Between two side cabinets of a mobile machine stands a mast, and the gap round it, with leads and a drive shaft inside, needs a cover that a mechanic can take off while the mast stays up. Measured from the rear axle (x to the rear, z from the floor), the cabinet walls stand 155 mm either side of the centreline from x -325 to 100; the mast fills x -150 to 110 and 120 mm either side, with its four upright edges bevelled by 25 mm, on a foot whose top is at z 285. From z 635 up, a hatch cover and its screw heads stand out 4.75 mm from the mast's front, and the machine's hood ends at x -328, just in front of the cabinets. Ledges on the cabinet walls, with their tops at z 618, have M5 threads at x -290, -196 and 60, 143 mm from the centreline; the machine works indoors, and 150 covers are made a year.

The cover carries no load, so 2 mm DC01 is enough, laser-cut, folded once and powder coated. It lies on the ledges with its top at z 620, and its rear end turns down at x 100 to close the gap beside the mast, all but a slot at each bevel.

The mast decides the shape. A closed hole would trap the cover, so the cut-out runs right through the rear: what remains is a U with an arm 33 mm wide on each side, and each arm ends in a leg. With the hood and the screws off, it is drawn 5 mm forwards, clear of the hatch's screw heads, then lifted by 345 mm and taken away forwards with the mast in place.

There is 1.5 mm of play to the mast's flat front and sides and 0.5 mm to each cabinet wall. At the rear bevels a slot about 10 mm wide stays open beside each leg, since a wider leg wouldn't pass the mast on its way forwards; the drive shaft turns more than 100 mm further in. At the front bevels the cut-out's corners are bevelled by 25 mm as well, which leaves 2 mm of play there; square corners would leave two three-cornered holes with sides of about 27 mm, which let in a finger or a dropped screw. The legs stop 2 mm above the mast's foot, so that the cover rests on its ledges. Six 5.5 mm holes take the screws.

CAD program (CadQuery, mm):

```python
"""Centre cover. Runs past the mast on both sides and down beside it at the rear."""

import cadquery as cq

DECK_Z = 275
TROUGH_HALF_W, TROUGH_Z = 155, 620
CABINET_T = 2
CABINET_X0, CABINET_X1 = -325, 100
COVER_SCREWS = [(x, y) for x in (-290, -196, 60) for y in (-143, 143)]
MAST_X = -20
MAST_L = 260
MAST_HALF_W = 120
MAST_BEVEL = 25
FOOT_T = 10
MAST_Z = DECK_Z + FOOT_T
CLEAR = {3: 3.4, 4: 4.5, 5: 5.5, 6: 6.6, 8: 9, 10: 11, 12: 13}

front, side = MAST_X - MAST_L / 2 - 1.5, MAST_HALF_W + 1.5  # edges of the cut-out
r = 2  # inside radius of the fold
outer = r + CABINET_T

# its front corners follow the mast's bevels
cutout = (
    cq.Workplane("XY", origin=(0, 0, MAST_Z))
    .polyline([
        (front + MAST_BEVEL, -side),
        (CABINET_X1, -side),
        (CABINET_X1, side),
        (front + MAST_BEVEL, side),
        (front, side - MAST_BEVEL),
        (front, MAST_BEVEL - side),
    ])
    .close()
    .extrude(TROUGH_Z - MAST_Z)
)

cover = (
    cq.Workplane("XZ")
    .moveTo(CABINET_X1, MAST_Z + 2)
    .lineTo(CABINET_X1, TROUGH_Z - outer)
    .tangentArcPoint((-outer, outer))
    .lineTo(CABINET_X0, TROUGH_Z)
    .lineTo(CABINET_X0, TROUGH_Z - CABINET_T)
    .lineTo(CABINET_X1 - outer, TROUGH_Z - CABINET_T)
    .tangentArcPoint((r, -r))
    .lineTo(CABINET_X1 - CABINET_T, MAST_Z + 2)
    .close()
    .extrude(TROUGH_HALF_W - 0.5, both=True)
    .cut(cutout)
    .copyWorkplane(cq.Workplane("XY", origin=(0, 0, TROUGH_Z)))
    .pushPoints(COVER_SCREWS)
    .hole(CLEAR[5], CABINET_T)
)

result = cover
```
